Wanted: the slide that carries the focus lens of a small microscope. All positions are from the focus wheel's mid-plane at mid-travel, rearward positive, in mm.

It moves 2 either way in two bores: 7.0 across from -9.4 to -4.7, and 6.35 across from 4.5 to 15.4. The wheel has a female thread, M7 x 0.5, from -3.5 to 3.5. Travel ends on a face at -11, a ring 5.7 inside that is fitted after the slide, and on a step at 16, inside a 6.2 bore with a 5.1 hole. Up to 270 N acts there.

A fixed pin, 2 across and also fitted after the slide, reaches in at 9.8 to 1.9 from the axis and takes the wheel's torque. A spring, 5.5 outside and 4.5 inside, pushes rearward on the front face with up to 6.6 N.

The lens is 4 across with a rim 2.2 long, from -6.2 to -4.0; its light needs 3.5 clear behind it. Sideways play moves the picture, so keep it within 0.05. 5,000 a year.

Free-cutting brass turns to close sizes and slides well in a metal bore. Blackening stops glints round the light path.

The part is 23 mm long, which leaves exactly 2 mm to each stop. It runs on two lands, 6.97 and 6.32 mm across, turned in one chucking with the thread between them, so all three share an axis. Play is 0.03 mm in each bore. The rear land is smaller than the thread, so the part can be screwed through the wheel from the front.

The lens drops into a 4.05 mm seat from the front and is bonded against a shoulder; a 3.6 mm bore continues behind it. The front face keeps a flat ring for the spring and the stop. That ring carries 270 N at 31 MPa.

A milled slot, 2.1 mm wide and 6.6 mm long, takes the pin. It has 0.3 mm to spare at each end, so the pin takes torque only and the end faces do the stopping.

The model, in CadQuery:

```python
"""Carriage, at mid-travel. Z runs rearward along the axis; the focus wheel's mid-plane lies at Z = 66."""

import math
import cadquery as cq


def socket(d, mouth, floor):
    """The steps (diameter, z) of a flat-bottomed bore with a chamfered mouth."""
    return [(d + 0.3, mouth), (d, mouth + math.copysign(0.15, floor - mouth)), (d, floor)]


FIT = 0.03
CHASSIS_X = 50.5
SPIGOT_L = 4.5
FOCUS_THREAD, FOCUS_TRAVEL = 7, 2  # M7 x 0.5; travel each way
FRONT_BORE, REAR_BORE, LIGHT_BORE = 7, 6.35, 3.6
LAND_END, LEAD_X, LEAD_END, CARRIAGE_END = 60, 62.5, 68.2, 80
CARRIAGE_X = CHASSIS_X + SPIGOT_L + FOCUS_TRAVEL  # its front face, FOCUS_TRAVEL behind the front stop
STOP_BORE = 6.2
GUIDE_X = 75.8
DOG_D = 2
SLOT_W = 2.1
SLOT_L = 2 * FOCUS_TRAVEL + DOG_D + 0.6  # the pin takes torque only
CARRIAGE_OUT = [(6.6, CARRIAGE_X), (FRONT_BORE - FIT, CARRIAGE_X + 0.2), (FRONT_BORE - FIT, LAND_END), (6.3, LAND_END), (6.3, LEAD_X),
                (FOCUS_THREAD, LEAD_X), (FOCUS_THREAD, LEAD_END - 0.35), (REAR_BORE - FIT, LEAD_END), (REAR_BORE - FIT, CARRIAGE_END - 1),
                (STOP_BORE - 0.1, CARRIAGE_END - 0.8), (STOP_BORE - 0.1, CARRIAGE_END)]
LENS_X = 59.8
LENS_D = 4
LENS_T = 2.2
GLUE = 0.05
LENS_SEAT = socket(LENS_D + GLUE, CARRIAGE_X, LENS_X + LENS_T)


def turned(steps):
    """A round solid about Z through steps (diameter, z)."""
    points = [(0, steps[0][1]), *[(d / 2, z) for d, z in steps], (0, steps[-1][1])]
    return cq.Workplane("XZ").polyline(points).close().revolve(360, (0, 0, 0), (0, 1, 0))


slot = (
    cq.Workplane("YZ")
    .center(0, GUIDE_X)
    .slot2D(SLOT_L, SLOT_W, 90)
    .extrude(-REAR_BORE)
)

carriage = (
    turned(CARRIAGE_OUT)
    .faces(">Z").workplane()
    .hole(LIGHT_BORE)
    .cut(turned(LENS_SEAT))
    .cut(slot)
)

result = carriage
```
